Each of a robot's four wheels is driven by a toothed belt that turns a steel gear hub. This pulley joins the belt to the hub.

- It turns at a third of the speed of the motor's 14-tooth pulley, up to 1,900 rpm, and carries 3 N·m both ways.
- The belt has 5 mm pitch round teeth and is 9 mm wide. The motor's pulley has no flanges, so this one must guide the belt.
- Datum: a shoulder on the hub. Above it the hub is 28 mm round with two flats 24 mm apart, and ends at 11 mm. A circlip's underside is at 7.3 mm; it needs a 38 mm circle of room.
- The belt's middle runs at 5.5 mm.
- Room: from the shoulder up to 14 mm, and 50 mm from the axis.
- Indoors, some carpet dust. Four a year.

A third of the speed means 42 teeth, about 66 mm over the tips. For four pieces with a toothed rim and a shaped bore I print in PA12 powder, which needs no tooling and runs well against a belt.

The bore copies the hub with 0.2 mm of play: 28.2 mm round, 24.2 mm across the flats. The web round it is 7.2 mm high, so it sits between shoulder and circlip with 0.1 mm to spare. Powder printing holds only about 0.3 mm, so each pulley is tried on its hub: a tight bore is filed until it slides on, and the underside is rubbed down until the circlip snaps into its groove. The play lets the hub turn 0.8° before it drives, so it bears near one end of each flat, on roughly the outer 2 mm. 3 N·m, acting there about 6.2 mm either side of the middle, gives 242 N a flat over some 14.4 mm², or 17 MPa on average. PA12 yields at about 45 MPa, so it carries that without a metal insert.

Above the web a 38 mm recess clears the circlip, so the toothed rim can stand higher than the clip and carry the belt's full width. The teeth are 9.8 mm wide between two 1 mm flanges, which stand about 0.5 mm over the belt's back. Six 7 mm holes pierce the body between recess and teeth.

CAD program (build123d, mm):

```python
"""Drive pulley. Z is the height over the floor: the hub's shoulder, the brief's datum, is at z = 122."""

import math
from build123d import *

TUBE_W = 50.8
BELT_PITCH = 5
BELT_LAND = 0.57
FRAME = 711.2
RAIL_Z = 44.5
RAIL_TOP = RAIL_Z + TUBE_W
BASE_T = 9.53
BASE_TOP = RAIL_TOP + BASE_T
GEAR_Z = 112.5
SUN_HUB = 28
SUN_FLATS = 24
SUN_GROOVE = (26.6, 129.3, 130.9)  # DIN 471, 28
DRIVE_PULLEY = 42
NARROW_BELT = 9
DRIVE_BELT_Z = 127.5
POST_L = 32
DECK_Z = BASE_TOP + POST_L
UP = (Align.CENTER, Align.CENTER, Align.MIN)


def polar(r, angle, start=(0, 0)):
    return start[0] + r * math.cos(math.radians(angle)), start[1] + r * math.sin(math.radians(angle))


def heading(a, b):
    return math.degrees(math.atan2(b[1] - a[1], b[0] - a[0]))


def bolt_circle(d, count, first=0):
    return [polar(d / 2, first + 360 * k / count) for k in range(count)]


def looped(runs):
    """A face bounded by runs, each a point or the three points of an arc, with lines between them."""
    edges = []
    for run, after in zip(runs, runs[1:] + runs[:1]):
        if len(run) == 3:
            edges.append(Edge.make_three_point_arc(*run))
        if math.dist(run[-1], after[0]) > 1e-6:
            edges.append(Edge.make_line(run[-1], after[0]))
    face = Face(Wire(edges))
    return face if face.normal_at().Z > 0 else -face


def toothed(teeth, runs):
    """A wheel's outline from the runs of one pitch."""
    return looped([[polar(math.hypot(*p), heading((0, 0), p) + 360 * k / teeth) for p in run] for k in range(teeth) for run in runs])


def pulley_r(teeth):
    return teeth * BELT_PITCH / (2 * math.pi)


def pulley_outline(teeth):
    r, mouth = pulley_r(teeth) - BELT_LAND, 1.7
    half = math.degrees(math.asin(mouth / r))
    return toothed(teeth, [[polar(r, -half), (r - 2.15, 0), polar(r, half)], [polar(r, half), polar(r, 180 / teeth), polar(r, 360 / teeth - half)]])


def holes(points, d, depth=None, plane=Plane.XY):
    """Holes square to a plane of the piece that is being built; through, if no depth is given."""
    with Locations(*[plane.location * Pos(*p) for p in points]):
        Hole(d / 2, depth or FRAME)


def disc(d, low, high, at=((0, 0),), mode=Mode.ADD):
    with Locations(*[(x, y, low) for x, y in at]):
        Cylinder(d / 2, high - low, align=UP, mode=mode)


def raised(face, low, high, mode=Mode.ADD):
    extrude(Pos(0, 0, low) * face, amount=high - low, dir=(0, 0, 1), mode=mode)


def two_flats(d, flats):
    y = math.sqrt(d * d - flats * flats) / 2
    return looped([[(flats / 2, y), (0, d / 2), (-flats / 2, y)], [(-flats / 2, -y), (0, -d / 2), (flats / 2, -y)]])


def pulley(teeth, middle, width, flange=1):
    """Teeth between two flanges."""
    raised(pulley_outline(teeth), middle - width / 2, middle + width / 2)
    for low in (middle - width / 2 - flange, middle + width / 2):
        disc(2 * pulley_r(teeth) + 3.4, low, low + flange)


with BuildPart() as wheel:
    pulley(DRIVE_PULLEY, DRIVE_BELT_Z + 0.4, NARROW_BELT + 0.8)
    raised(two_flats(SUN_HUB + 0.2, SUN_FLATS + 0.2), GEAR_Z, DECK_Z, Mode.SUBTRACT)
    disc(38, SUN_GROOVE[1] - 0.1, DECK_Z, mode=Mode.SUBTRACT)  # room for the circlip
    holes(bolt_circle(49, 6, 30), 7)

result = wheel.part
```
